The exhaust pipe of a 50 cc two-stroke in a drone starts at the cylinder's port. Design the piece that holds the pipe's end to the port, gas-tight.

- Port: bore 17 mm, on a flat face, with two M5 threads 36 mm apart, the bore midway between them.
- Gasket: soft copper, 0.5 mm thick, 48 x 26 mm with round ends.
- Pipe: stainless steel 304, 19 mm outside, wall 1 mm. It leaves square to the face and never has to come off this piece.
- Loads are small, a few newtons from the pipe's weight, but vibration at 183 Hz never stops.
- Exhaust heat and rain.
- Made 100 times a year.

Heat and a permanent joint to a 304 pipe settle the material: the same stainless steel, so the two weld well. A flat shape with three holes is laser-cut in one go from 3 mm sheet.

The 19.3 mm hole lets the pipe pass through with 0.15 mm a side. The pipe's end lies flush with the gasket face. The hole only centres it: in 3 mm of thickness this play lets the pipe lean by about 4.5 degrees, so a jig must hold it square to the flange for welding.

Two 5.5 mm holes, 36 mm apart, take the M5 screws. Between each of them and the pipe's hole 5.6 mm of steel remains, and 4.2 mm outside them.

The outline, 50 x 28 mm with round ends, follows the gasket and stands 1 mm past it all round, so the whole gasket is pressed. At 3 mm the flange is three times as thick as the pipe's wall, which helps it stay flat between two screws when the weld shrinks. Pipe and flange are painted together after welding.

CAD program (CadQuery, mm):

```python
"""Header flange."""

import cadquery as cq

CLEAR = {2.5: 2.9, 3: 3.4, 4: 4.5, 5: 5.5}
HEADER_D = 19
FLANGE_T, FLANGE_SCREW = 3, 18

flange = (
    cq.Workplane("XY")
    .slot2D(2 * FLANGE_SCREW + 14, 28)
    .extrude(FLANGE_T)
    .faces(">Z")
    .workplane(origin=(0, 0, 0))
    .hole(HEADER_D + 0.3)
    .faces(">Z")
    .workplane(origin=(0, 0, 0))
    .pushPoints([(FLANGE_SCREW, 0), (-FLANGE_SCREW, 0)])
    .hole(CLEAR[5])
)

result = flange
```
